This cross-frame passes the load of the wing's rear bolts into the thin plastic pod of a 64 kg unmanned aircraft, about 800 N at 3 g with the tank empty, and lets the fuel tank slide through it. Heights are from the belly's outside on the centreline, in mm: the 2 mm shell is 262 wide at 135 and 228 at its flat top at 240, with a flat belly 130 wide and 30 mm corner radii; the tank is 176 wide and 180 high with 28 mm corners, its bottom at 22 in a 1 mm drip tray that slides with it and is 180 wide at its rim, at 50, over a floor 124 wide whose underside is at 14; a 16 × 9 longeron runs along each side at 136.5. The wing's nut blocks bring M5 screws at x ±56.5 and ±93.5, height 228, and their metal doubler two more at ±113, height 160; three 5 mm hoses pass at x -30, -44 and -58, height 212, and a bundle of leads in the middle at 209. Petrol vapour is present, and 60 are needed a year.

The frame is a closed ring, since the tank needs the middle and the load comes in at the top. It is laser-cut from 6 mm plywood, which glues well to the shell, and sealed against fuel except on its glue faces.

The opening is 182 × 186 mm and leaves 3 mm round the tank, but only 1 mm on each side of the drip tray's rim. At the sides, 25 mm of wood remains between it and the longerons' notches, which are 12 mm deep. The ring is narrowest beside the tank's lower corners, with 8 mm of wood to the shell; most of the load has passed into the shell above them. Above the tank the bar is 33 mm high, and 24 mm over the leads' notch, which is 28 mm wide and 9 mm deep.

Shared by the four nut-block screws, 800 N presses on the wood with 200 / (5 × 6) = 7 MPa, and the doubler takes part of it. All M5 holes are 5.5 mm. The hoses get 6.5 mm holes.

The part in OpenSCAD (millimetres):

```openscad
// Rear frame. X runs across the pod and Y up, with the belly's outside at Y = 330.

$fn = 180;

BOND = 0.05;
SEAM = 0.08;
SLIP = 0.3;  // play of what is pushed into a laser-cut or printed hole and bonded there
CLEAR_5 = 5.5;
CHORD = 400;
WING_Z = 570;
POD_BOLT_X = 75;
POD_BOLT_Y = 296;
CHINE_Z = 465;
BELLY_Z = 330;
POD_WALL = 2.0;
SHOULDER_R = 6;
BILGE_R = 30;
POD_ROWS = [  // y, half width at the chine, at the seam, half width of the belly's flat
    [120, 150, 125, 76],
    [310, 131, 114, 65],
    [540, 112, 103, 56],
    [570, 110, 102, 57]
];
FRAME_T = 6;
GEAR_PLATE_T = 12;
FLOOR_T = 4;
TANK_FLOOR_HALF = 62;
LEADS_Z = 539;
LONGERON_X = 128;  // the longeron's outer edge
LONGERON_W = 16;
LONGERON_T = 9;
LONGERON_Z = 466.5;
LONGERON_NOTCH = 4;
NUT_BLOCK_W = 16;
NUT_BLOCK_SCREWS = 48;
NUT_SCREW_PITCH = 37;
NUT_SCREW_DROP = 12;
DOUBLER_T = 2;
DOUBLER_BOLT = [113, 490];
TANK = [176, 305, 180];
TANK_R = 28;
TANK_PAD = 3;
TANK_ROOM = 3;
DRIP_WALL = 1;
HOSES_X = [-30, -44, -58];
HOSE_Z = 542;
HOSE_HOLE = 6.5;

GEAR_PLATE_Z = BELLY_Z + POD_WALL + BOND;
FLOOR_Z = GEAR_PLATE_Z + GEAR_PLATE_T + BOND;
DRIP_Z = FLOOR_Z + FLOOR_T + TANK_PAD;
TANK_Z = DRIP_Z + DRIP_WALL;
REAR_FRAME_Y = POD_BOLT_Y + NUT_BLOCK_W / 2 + DOUBLER_T + BOND;
FRAME_PLAY = 0.2;

function slope(j, i) =
    (POD_ROWS[j + 1][i] - POD_ROWS[j][i]) / (POD_ROWS[j + 1][0] - POD_ROWS[j][0]);

function rate(j, i) =
    let (p = slope(j - 1, i), q = slope(j, i))
    p * q > 0 ? 2 * p * q / (p + q) : 0;

// The pod's sizes at a station between the two middle rows, on curves that never overshoot them.
function pod_row(y) =
    let (a = POD_ROWS[1], b = POD_ROWS[2], step = b[0] - a[0], t = (y - a[0]) / step)
    [for (i = [1:3])
        (1 + 2 * t) * pow(1 - t, 2) * a[i] + t * pow(1 - t, 2) * step * rate(1, i)
        + t * t * (3 - 2 * t) * b[i] + t * t * (t - 1) * step * rate(2, i)];

// Points and outward normals of half the hull (-1) or pod top (1): the chine, then the corner's start, middle and end.
function trough_points(y, side) =
    let (
        row = pod_row(y), chine = row[0], seam = row[1], flat = row[2],
        top = side > 0,
        radius = top ? SHOULDER_R : BILGE_R,
        cz = top ? WING_Z - radius : BELLY_Z + radius,
        lean = top
            ? atan2(chine - seam, WING_Z - CHINE_Z)
            : acos(radius / norm([chine - flat, CHINE_Z - cz])) - atan2(CHINE_Z - cz, chine - flat),
        cx = top ? seam - radius * tan((90 - lean) / 2) : flat
    )
    concat(
        [[[chine, CHINE_Z + side * SEAM], [1 / cos(lean), 0]]],
        [for (a = [lean, (lean + 90) / 2, 90])
            let (n = [cos(a), side * sin(a)])
            [[cx, cz] + n * radius, n]]
    );

// The points moved in by a wall that is measured square to the shell.
function inside(y, side, wall) =
    let (
        here = trough_points(y, side),
        ahead = trough_points(y - 0.5, side),
        behind = trough_points(y + 0.5, side)
    )
    [for (i = [0:3])
        let (n = here[i][1], run = (behind[i][0] - ahead[i][0]) * n / norm(n))
        here[i][0] - n * wall * norm([1, run])];

// An arc through three points.
function arc(a, b, c, steps = 48) =
    let (
        u = b - a, v = c - a,
        d = 2 * (u[0] * v[1] - u[1] * v[0]),
        m = a + [v[1] * (u * u) - u[1] * (v * v), u[0] * (v * v) - v[0] * (u * u)] / d,
        r = norm(a - m),
        from = atan2(a[1] - m[1], a[0] - m[0]),
        to = atan2(c[1] - m[1], c[0] - m[0])
    )
    [for (i = [0:steps])
        let (t = from + (to - from) * i / steps)
        m + r * [cos(t), sin(t)]];

// Hull and pod top together.
module pod_outline(y, wall) {
    top = inside(y, 1, wall);
    hull = inside(y, -1, wall);
    half = concat(
        arc(hull[3], hull[2], hull[1]),
        [[min(top[0][0], hull[0][0]), CHINE_Z]],
        arc(top[1], top[2], top[3])
    );
    polygon(concat(
        half,
        [for (i = [len(half) - 1:-1:0]) [-half[i][0], half[i][1]]]
    ));
}

module tank_opening() {
    translate([0, TANK_Z + TANK[2] / 2])
        offset(r = TANK_R + TANK_ROOM)
            square([TANK[0] - 2 * TANK_R, TANK[2] - 2 * TANK_R], center = true);
    translate([-TANK_FLOOR_HALF - SLIP, FLOOR_Z - BOND])
        square([2 * (TANK_FLOOR_HALF + SLIP), TANK_R]);
}

module holes() {
    for (s = [-1, 1]) {
        for (t = [-1, 1])
            translate([s * POD_BOLT_X + t * NUT_SCREW_PITCH / 2, WING_Z - NUT_SCREW_DROP])
                circle(d = CLEAR_5);
        translate([s * DOUBLER_BOLT[0], DOUBLER_BOLT[1]])
            circle(d = CLEAR_5);
    }
    for (x = HOSES_X)
        translate([x, HOSE_Z])
            circle(d = HOSE_HOLE);
}

module longeron_notches() {
    for (s = [-1, 1])
        translate([s * (LONGERON_X - LONGERON_W + LONGERON_NOTCH - BOND + CHORD / 2), LONGERON_Z])
            square([CHORD, LONGERON_T + FRAME_PLAY], center = true);
}

// A plywood frame, cut to the shell at its smaller face and notched for the longerons.
linear_extrude(height = FRAME_T, center = true)
    difference() {
        pod_outline(REAR_FRAME_Y + FRAME_T, POD_WALL + 0.07);
        tank_opening();
        holes();
        translate([0, LEADS_Z - 4])
            square([28, 18], center = true);
        longeron_notches();
    }
```
